- Two narrow type bands run side by side in a date stamp, each on its own drum. This piece keeps them from rubbing when one is turned and the other stands still.
- Datum: the axis of the drums.
- The drums' end faces are 0.9 mm apart. From each, a hub 6.2 mm across reaches to the middle of the gap, where the two meet. The piece is carried by these hubs and must not clamp them.
- On the drums, the bands' raised type reaches a radius of 10.1 mm. Below them the bands run on, past this piece, to the printing face.
- On the far side of each band is a finger disc of radius 12.25 mm. A finger rolling one of these must not catch on this piece.
- Load: only light side rubbing from the bands. Indoors, some ink.
- 200,000 a year.

A plain smooth disc is enough, because it only has to stand between the bands. It is injection moulded in acetal, which slides on the hubs and against the rubber.

At 0.8 mm thick it has 0.1 mm of float in the 0.9 mm gap, so the hubs touch each other and the disc is never squeezed. The 6.4 mm bore leaves 0.2 mm of play on the 6.2 mm hubs.

The outside diameter is 21 mm. Its 10.5 mm radius covers the type on the drums by 0.4 mm, and still by 0.3 mm when the bore's play lets it drop. Farther down, only the gap between the bands keeps them apart. It stays 1.75 mm below the finger discs and has no ridges, so a finger passes over it.

CAD program (CadQuery, mm):

```python
"""Spacer."""

import cadquery as cq

BORE = 3.8
AXLE_PLAY = 0.2
WHEEL_WALL = 1.2
HUB_D = BORE + 2 * WHEEL_WALL
SPACER_D, SPACER_T, SPACER_BORE = 21, 0.8, HUB_D + AXLE_PLAY

result = (
    cq.Workplane("XY")
    .circle(SPACER_D / 2)
    .circle(SPACER_BORE / 2)
    .extrude(SPACER_T)
)
```
